An infrared probe looks straight down at loose grain beside a robot's nose. It hangs from a horizontal stainless arm, and this part joins the two. The datum is the arm's axis.

- Arm: 18 mm in diameter. It ends in a pilot, 11.9 mm in diameter and 2.5 mm long, and will be welded on.
- Probe: M12 x 1, with 30 mm of thread above a 9 mm smooth nose. The nose's tip must hang 82 mm below the datum. A locknut 6 mm high goes on from below.
- The probe's lead, 5 mm thick, leaves upward and must come out above the arm.
- People and sacks knock the probe's tip with up to 100 N.
- Dust, and damp air at times; no paint is wanted near the lens.
- Two on each robot, 60 a year.

Probe and lead lie on one upright line, so a drilled round bar suits them. I turn it from 304, which welds to the arm and needs no paint.

It is 18 mm in diameter like the arm, and 85 mm long: 61 below the arm's axis and 24 above. The foot has M12 x 1 thread 20 mm deep, of which the probe uses 18, and 12 mm of probe thread stays free below for the locknut. Above the thread an 11 mm relief leads to a 7 mm bore for the lead.

The arm's pilot sits in a blind 12 mm seat, 2.7 mm deep. Its floor is 2.8 mm from the bore, so the lead's way stays closed.

A knock gives 100 × 82 = 8.2 N m at the arm. Even with the seat cut out, the stress stays under 25 MPa.

The top edge has a 2.5 mm chamfer, and a shallow groove runs round 21 mm above the foot.

CAD program (CadQuery, mm):

```python
"""Stalk sleeve. Its foot lies at z = 0 and the arm's axis at z = 61; STALK_Z, _TOP, _FOOT and _SEAM are heights above the ground under the robot."""

import cadquery as cq

LEAD = 0.5  # lead-in chamfer
STALK_Z = 162
STALK_D = 18
STALK_TOP, STALK_FOOT, STALK_SEAM, STALK_SEAM_W = 186, 101, 122, 1.5
STALK_PILOT_D, STALK_PILOT_L, PROBE_TAP = 12, 2.5, 20


def make_ring(bore, outside, high):
    return cq.Workplane("XY").circle(outside / 2).circle(bore / 2).extrude(high)


length = STALK_TOP - STALK_FOOT
p = (
    cq.Workplane("XY")
    .circle(STALK_D / 2)
    .extrude(length)
    .faces(">Z")
    .chamfer(2.5)
    .faces("<Z")
    .chamfer(LEAD)
)
p = p.cut(cq.Workplane("XY").circle(7 / 2).extrude(length))
p = p.cut(make_ring(STALK_D - 1, STALK_D + 1, STALK_SEAM_W).translate((0, 0, STALK_SEAM - STALK_FOOT)))

# M12 x 1 for the probe
probe = (
    cq.Workplane("XY")
    .circle(12 / 2)
    .extrude(PROBE_TAP)
    .faces(">Z")
    .workplane()
    .circle(11 / 2)
    .extrude(5)
)
p = p.cut(probe)

# seat for the arm
seat = (
    cq.Workplane("YZ", origin=(-STALK_D / 2, 0, STALK_Z - STALK_FOOT))
    .circle(STALK_PILOT_D / 2)
    .extrude(STALK_PILOT_L + 0.2)
)
result = p.cut(seat)
```
